- Seals the turning seam of a robot joint against oil mist and splashes, to IP54.
- Datum: the seam's middle plane, z = 0; the outside world lies toward smaller z.
- Standing side: a 128 mm collar with a groove from z = 5.2 to 7.2, floor 126.6 mm in diameter.
- Turning side: a bored aluminium housing, 132 mm in diameter, that slides on over the ring. Its mouth at z = 5 is chamfered until z = 5.5.
- Motion: up to 360° each way at 120°/s, greased.
- Drag should be small, as motor current is used to sense contact with people.
- Collar and bore may be slightly out of centre.
- 2,000 a year, fitted by hand.

An O-ring squeezed in this 2 mm gap would drag, and its friction would hide a light touch. A thin lip seals with far less force and follows a bore that is slightly off centre. I mould the ring in NBR, which stands oil and grease.

The foot is 1.9 mm wide for the 2 mm groove. Its free diameter of 126.1 mm is stretched 0.4% onto the floor. That seats it, but with NBR of about 5 MPa and a section of 4.4 mm² it presses with only 2π × 0.004 × 5 × 4.4 = 0.55 N all round. What holds the foot still while the housing turns is the lip, whose push against the bore also presses the foot onto the floor. So the groove is left dry and only the lip is greased: a greased foot could creep round with the housing.

From the foot a lip about 0.9 mm thick at its edge leans outward, toward the dirt, and so turns splashes away. It is moulded to 132.5 mm, 0.25 mm beyond the bore on the radius. Stretching the foot adds about as much, so the fitted lip bends by nearly 0.5 mm. Rubbing speed is only 2.1 rad/s × 66 mm = 0.14 m/s. Drag and wear still need a test.

The model, in CadQuery:

```python
"""Large sliding ring. The joint's seal, as moulded: it is stretched into its groove, and its greased lip runs in the housing's bore and points outward."""

import cadquery as cq

radius, band, screw, bore = 70.5, 10, 5, 66
lip = radius - screw - 1.5  # outside of the socket's lip
groove = band / 2 + 0.2  # holds the sliding ring of a joint, or the O-ring of a link

GROOVE_DEPTH = 0.7
GROOVE_WIDTH = 2
BAND_STRETCH, LIP_THICK, LIP_PRESS = 0.012, 0.9, 0.25  # the lip of a sliding ring stands this far out beyond the bore that it runs in

root, heel, tip = (lip - GROOVE_DEPTH) * (1 - BAND_STRETCH / 3), lip + 0.4, bore + LIP_PRESS
z0, z1 = groove + 0.1, groove + GROOVE_WIDTH

result = (
    cq.Workplane("XZ")
    .polyline([(root, z0), (heel, z0), (heel, z0 + 0.7), (bore - 0.2, z0 + 0.1), (tip, z0 + LIP_THICK), (heel, z1), (root, z1)])
    .close()
    .revolve(360, (0, 0, 0), (0, 1, 0))
)
```
